The rear half of a robot's skirt: a painted cover that hides the base and gives access to it. 200 a year, on a tight tooling budget.

Heights are from the floor, other sizes from the robot's upright axis. The front half meets it on the plane through the axis. That half has elliptical sections, half width × depth: 284 × 284 at the hem (39 high), 290 × 290 at 113, 271 × 252 at 303, 221 × 181 at 513, 162 × 128 at 703 and 101 × 82 at the top (847.5).

Inside, a battery reaches 255 back, up to 182 high. Switchgear reaches 193 back at about 350 high. Boards and switchgear lie within 106 either side and between 213 and 517 high; caretakers must reach all of it, and lift out the 170 mm wide battery. A separate hatch closes the access, on six M4 rivet nuts 6 mm in diameter.

A key switch and a charging socket, both with M19 threads, go above the hatch. The skirt carries no load but its own.

With little money for tools, the best saving is to need one fewer. I give the back the front half's sections, so both halves come from the same tool. The sections leave room for battery and switchgear, and the half shell draws straight out.

Thermoformed ABS suits a part about 810 mm tall and 290 deep at 200 a year. A 7 mm sheet thins to a mean of about 3.5 mm, enough for a cover that carries only itself. Only the outside is accurate, so the holes are placed from there. It is painted afterwards.

What differs from the front is routed and drilled. The access opening is 238 × 438 mm with 10 mm corners, centred 310 mm up. It spans 91 to 529 mm in height and 119 to each side, so it bares every board and passes the battery. Six 6 mm holes stand 132 mm out, 13 beyond the opening's edge, at 120, 310 and 500 mm. Two 19.5 mm holes at 593 mm take the switch and the socket.

CAD program (CadQuery, mm):

```python
"""Skirt back. From the front half's tool; it is turned round in place."""

import math
import cadquery as cq

SEAM_GAP = 0.15
WAIST_Z = 847.5
SKIRT_WALL = 3.5
SKIRT_ROWS = [(39, 284, 284), (63, 289, 289), (113, 290, 290), (203, 286, 277), (303, 271, 252), (403, 249, 219), (513, 221, 181),
              (603, 196, 155), (703, 162, 128), (783, 129, 101), (WAIST_Z, 101, 82)]
HATCH_Z = 310
HATCH_WAY, HATCH_SCREW_X, HATCH_SCREW_VS = (238, 438, 10), 132, (-190, 0, 190)  # it bares the pack, the switchgear and all three boards
SOCKET_X, SOCKET_Z, SOCKET_HOLE = 35, 593, 19.5  # key switch and charging socket
SIDES = (1, -1)


def eased(rows, count):
    """Rows at even steps on curves that pass through the given ones without overshoot."""
    steps = [math.hypot(b[0] - a[0], max(abs(v - u) for u, v in zip(a[1:], b[1:]))) for a, b in zip(rows, rows[1:])]
    rates = [[(v - u) / h for u, v in zip(a, b)] for a, b, h in zip(rows, rows[1:], steps)]
    slopes = [rates[0], *([2 * p * q / (p + q) if p * q > 0 else 0 for p, q in zip(a, b)] for a, b in zip(rates, rates[1:])), rates[-1]]
    out = []
    for i in range(count):
        s, k = i * sum(steps) / (count - 1), 0
        while k < len(steps) - 1 and s > steps[k]:
            s, k = s - steps[k], k + 1
        t, h = s / steps[k], steps[k]
        out.append([(1 + 2 * t) * (1 - t) ** 2 * a + t * (1 - t) ** 2 * h * p + t * t * (3 - 2 * t) * b + t * t * (t - 1) * h * q
                    for a, b, p, q in zip(rows[k], rows[k + 1], slopes[k], slopes[k + 1])])
    return out


def oval(z, a, b):
    """Points round a level section with half widths a and b."""
    angles = [math.radians(angle) for angle in range(90, 450, 15)]
    return [cq.Vector(a * math.cos(t), b * math.sin(t), z) for t in angles]


def lofted(rings):
    wires = []
    for ring in rings:
        edge = cq.Edge.makeSpline(ring, periodic=True, parameters=list(range(len(ring) + 1)))
        wires.append(cq.Wire.assembleEdges([edge]))
    return cq.Workplane(obj=cq.Solid.makeLoft(wires))


def sunk(rings, wall):
    """The rings of the surface that lies one wall further in; the open ends stay in their planes."""
    normals = [[(ring[(k + 1) % len(ring)] - ring[k - 1]).cross(after[k] - before[k]).normalized() for k in range(len(ring))]
               for before, ring, after in zip([rings[0], *rings], rings, [*rings[1:], rings[-1]])]
    inner = [[p - n * wall for p, n in zip(*both)] for both in zip(rings, normals)]
    for end in (0, -1):
        inner[end] = [p - cq.Vector(n.x, n.y, 0) * (wall / (1 - n.z ** 2)) for p, n in zip(rings[end], normals[end])]
    return inner


skirt_rings = [oval(*row) for row in eased(SKIRT_ROWS, 44)]
skirt_body = lofted(skirt_rings)
skirt_surface = skirt_body.faces("%BSPLINE").val()


def on_skirt(x, z):
    """The place on the front half of the skirt at x and z, with its z pointing out."""
    line = cq.Edge.makeLine(cq.Vector(x, -400, z), cq.Vector(x, 0, z)).intersect(skirt_body.val())
    point = min((v.Center() for v in line.Vertices()), key=lambda p: p.y)
    normal = skirt_surface.normalAt(point)
    return cq.Plane(origin=point, xDir=cq.Vector(0, 0, 1).cross(normal), normal=normal)


def bores(d, places):
    return cq.Compound.makeCompound([cq.Workplane(place).workplane(offset=-10).circle(d / 2).extrude(20).val() for place in places])


hatch_screws = [on_skirt(s * HATCH_SCREW_X, HATCH_Z + v) for v in HATCH_SCREW_VS for s in SIDES]
socket_places = [on_skirt(s * SOCKET_X, SOCKET_Z) for s in SIDES]

# What lies between the two walls of the skirt, on its front half
front_half = cq.Workplane("XZ").workplane(offset=SEAM_GAP / 2).rect(1000, 2000).extrude(400)
skirt = skirt_body.cut(lofted(sunk(skirt_rings, SKIRT_WALL))).intersect(front_half)

width, height, corner = HATCH_WAY
hatch = cq.Workplane("XZ", origin=(0, 0, HATCH_Z)).rect(width, height).extrude(400).edges("|Y").fillet(corner)

result = skirt.cut(hatch).cut(bores(6, hatch_screws)).cut(bores(SOCKET_HOLE, socket_places))
```
